Two antennas stand on the closed tail of a rover, and this part is the tail's lid. Heights are from the ground, x from the middle, y rearward from mid-wheelbase.

- It rests on two side walls at x = ±168 to ±169.5, whose tops are at z = 502.
- In front it meets the frame's rear face at y = 730.
- Behind, it fits inside a bent 3 mm steel skin: outer face at y = 784 for x up to ±205, then slanting forward to x = ±252 at y = 730. The bends have an inner radius of 3 mm.
- The deck above ends at y = 735.
- Each antenna is a puck 46 across and 14 high, on a 1 mm seal, with an M16 stud. They need a level seat, at least 120 mm between centres, and must not stand above the deck at z = 520.
- Rain lies on it; every seam is welded. 60 are made a year.

Level seats and welded seams make this a flat plate: 3 mm S235, like the skin round it, cut by laser with no bends.

On the walls at 502 its top comes to z = 505. With seal and puck that gives 505 + 1 + 14 = 520, exactly deck height, so a thicker plate would push the antennas above the deck.

The outline fits inside the skin and butts on the frame. Its two rear corners are clipped to clear the inside of the skin's bends; a sharp corner would ride on the radius and hold the plate off.

The 16.5 mm holes are at x = ±70, y = 760. Fore and aft there is little choice: the pucks then clear the deck's rear edge by 2 mm and stay 1 mm inside the tail's back face. They do reach 2 mm past the rear seam, where the plate meets the skin's top edge at y = 781, and only the seal's 1 mm lies between. A raised bead would tilt them off their seals, so this seam must be ground flush under both pucks before painting. Sideways they are 140 apart, well inside the walls, so their nuts can be reached.

The part in CadQuery (millimetres):

```python
"""Tail top."""

import math

import cadquery as cq

SKIN_T = 3
DECK_HALF = 283
EDGE_REAR = 694
TAIL_Y, TAIL_HALF = 784, 205  # upright for the ultrasonic sensors, level on top for the antennas
FRAME_REAR = 730
STUD_HOLE = 16.5
ANTENNA = (70, 760)

ANTENNAS = [(side * ANTENNA[0], ANTENNA[1]) for side in (1, -1)]

# The top butts against the inside of the tail and its cheeks
turn = math.atan2(TAIL_Y - EDGE_REAR, DECK_HALF - TAIL_HALF)
rear = TAIL_Y - SKIN_T
rear_half = TAIL_HALF - SKIN_T * math.tan(turn / 2)
front_half = rear_half + (rear - FRAME_REAR) / math.tan(turn)

# The rear corners stay 5 mm clear of the bends between tail and cheeks
bend = (5 - SKIN_T / math.cos(turn / 2)) / math.sin(turn / 2)

top = (
    cq.Workplane("XY")
    .polyline([
        (front_half, FRAME_REAR),
        (rear_half, rear),
        (-rear_half, rear),
        (-front_half, FRAME_REAR),
    ])
    .close()
    .extrude(-SKIN_T)
    .edges("|Z and >Y")
    .chamfer(bend)
    .faces(">Z")
    .workplane(origin=(0, 0, 0))
    .pushPoints(ANTENNAS)
    .hole(STUD_HOLE)
)

result = top
```
